The front of a 3.3 kg cleaning robot rests on one trailing caster. This part joins its roller to its swivel stem.

Heights are from the floor, distances from the swivel axis.
- Roller: 20 mm across and 14 mm wide, on a steel pin of 3 × 20 mm. The pin lies 7 mm behind the axis and 10 mm up.
- The owner must be able to pull roller and pin out downward by hand, to clear hair, and push them back.
- Stem: steel, with a knurled foot 5.08 mm across from 21 to 27 mm up and a collar above that. It stays in for good.
- The part turns freely in a round recess with its roof at 28 mm. The recess narrows from 39.3 mm across at 12 mm up to 39.0 mm at the roof, where a cove of 1.2 mm rounds the corner.
- The robot drives against door sills 18 mm high, which this part must ride up. Load 5 N at rest, about 8 N of push at a sill.
- Hair, grit and damp floors.
- 60,000 a year.

Riding up a sill means sliding on its edge, and the pin has to snap in and out many times. Acetal is slippery and springy enough for both, and it moulds in one shot.

The fork is a bowl 37 mm across, which leaves about 0.9 mm to the recess at its upper rim and fills it at any angle. Its front is cut to a ramp of 48° that meets a sill's edge up to about 20 mm. Below 13 mm only two cheeks remain, about 2.4 mm thick, one on each side of the roller.

Each cheek has a 3.2 mm seat with a 2.7 mm throat, open below. A slot ahead of the seat leaves a jaw about 1 mm thick beside the pin and 0.9 mm at its tip, which springs aside by 0.3 mm for the pin. The solid side behind takes the knocks, since a sill pushes the roller backward. The stem's foot is pressed into a 5 mm hole in a boss under the roof. A slide from each side forms the seats.

The part in FreeCAD (millimetres):

```python
"""Caster fork."""

import math
import FreeCAD as App
import Part
from FreeCAD import Vector


def slope(angle):
    return math.tan(math.radians(angle))


THIN_WALL = 2.2
DRAFT = 0.6
TRAIL = 7
CASTER_D = 20
CASTER_W = 14
FORK_R = 18.5
FORK_TOP = 27
STEM_D = 5
CASTER_GRIP = 20
AXLE_SEAT_D = 3.2
AXLE_THROAT = 2.7
JAW_T, JAW_SLOT_W, JAW_SLOT_TOP = 1, 1.2, 14


def prism(points, along):
    return Part.Face(Part.makePolygon(points + points[:1])).extrude(along)


def turned(*profile):
    """A profile (radius, z) revolved about an upright axis."""
    points = [Vector(r, 0, z) for r, z in profile]
    return Part.Face(Part.makePolygon(points + points[:1])).revolve(Vector(0, 0, 0), Vector(0, 0, 1), 360)


def along_y(corners, y0, y1):
    """An outline in (-x, z), extruded along y."""
    return prism([Vector(-u, y0, z) for u, z in corners], Vector(0, y1 - y0, 0))


def gaps(z0, z1):
    """The spaces between and outside the cheeks, which narrow upwards by the draft."""
    inner, outer, far = cheek + 0.15, CASTER_GRIP / 2 - 0.06, 2 * FORK_R
    lean = (z1 - z0) * slope(DRAFT)
    profiles = [[(-inner, z0), (inner, z0), (inner - lean, z1), (lean - inner, z1)]]
    for side in (1, -1):  # left, right
        profiles.append([(side * outer, z0), (side * far, z0), (side * far, z1), (side * (outer + lean), z1)])
    return [prism([Vector(-far, y, z) for y, z in profile], Vector(2 * far, 0, 0)) for profile in profiles]


def eased(body, radius, foot):
    """The body with its outside edges rounded, but for those at the height of its foot. Taken away, it leaves a coved room."""
    edges = []
    for edge in body.Edges:
        z = edge.CenterOfMass.z
        # the upright corners and the edges of the roof, not the lower rim of the boss
        if foot + 0.1 < z < CASTER_D or z > roof - 0.01:
            edges.append(edge)
    return body.makeFillet(radius, edges)


cheek, roof = CASTER_W / 2 + 0.4, FORK_TOP - THIN_WALL

fork = turned((0, FORK_TOP), (FORK_R, FORK_TOP), (FORK_R - 0.2, 15), (FORK_R - 1.5, 10), (FORK_R - 4.5, 5.5), (0, 5.5))
for gap in gaps(5, CASTER_D / 2 + 3):
    fork = fork.cut(gap)
fork = fork.removeSplitter()

room_r, room_h = FORK_R - 2.1, roof - 5
dome = Part.makeCone(room_r, room_r - room_h * slope(DRAFT), room_h, Vector(0, 0, 5))
dome = dome.rotated(Vector(0, 0, 0), Vector(0, 0, 1), 180)  # seam to the open side
middle, left, right = gaps(5, roof)
opening = Part.makeBox(FORK_R + 3, 2 * (cheek + 1), room_h, Vector(-FORK_R - 3, -cheek - 1, 5))
boss_r, boss_h = (STEM_D + 3.6) / 2, roof - CASTER_D - 0.6
boss = Part.makeCone(boss_r, boss_r + boss_h * slope(1), boss_h, Vector(0, 0, CASTER_D + 0.6))  # boss of the stem
rooms = [
    dome.fuse(opening).removeSplitter().common(middle).cut(boss),
    dome.common(left),
    dome.common(right),
]
for room in rooms:
    fork = fork.cut(eased(room.removeSplitter().Solids[0], THIN_WALL / 2, 5))
fork = fork.removeSplitter()

fork = fork.cut(along_y([(-4, 5), (-FORK_R - 1, 22), (-FORK_R - 1, 5)], -FORK_R - 1, FORK_R + 1))  # ramp that leads up a step of 20
fork = fork.cut(Part.makeCylinder(STEM_D / 2, FORK_TOP - CASTER_D, Vector(0, 0, CASTER_D)))

# A seat in the fork's cheeks, open below by a throat through which the axle snaps in and out
z, throat = CASTER_D / 2, AXLE_THROAT / 2
seat = Part.makeCylinder(AXLE_SEAT_D / 2, 6 * FORK_R, Vector(-TRAIL, -3 * FORK_R, z), Vector(0, 1, 0))
mouth = along_y([(TRAIL - throat, z), (TRAIL + throat, z), (TRAIL + throat, z - 1.6), (TRAIL + 2.2, 4), (TRAIL - 1.8, 4), (TRAIL - throat, z - 1.6)], -3 * FORK_R, 3 * FORK_R)
fork = fork.cut(seat.fuse(mouth).removeSplitter())

# A slot ahead of each seat leaves a jaw that springs aside for the axle; the solid side behind takes the knocks
back = TRAIL - AXLE_SEAT_D / 2 - JAW_T
front, lean = back - JAW_SLOT_W, (JAW_SLOT_TOP - 4) * slope(DRAFT)
slot = along_y([(back, JAW_SLOT_TOP), (front, JAW_SLOT_TOP), (front - lean, 4), (back + lean, 4)], -CASTER_GRIP / 2 - 1, CASTER_GRIP / 2 + 1)
slot = slot.makeFillet(0.5, [e for e in slot.Edges if e.BoundBox.YLength > 1])
fork = fork.cut(slot)

result = fork.removeSplitter()
Part.show(result)
```
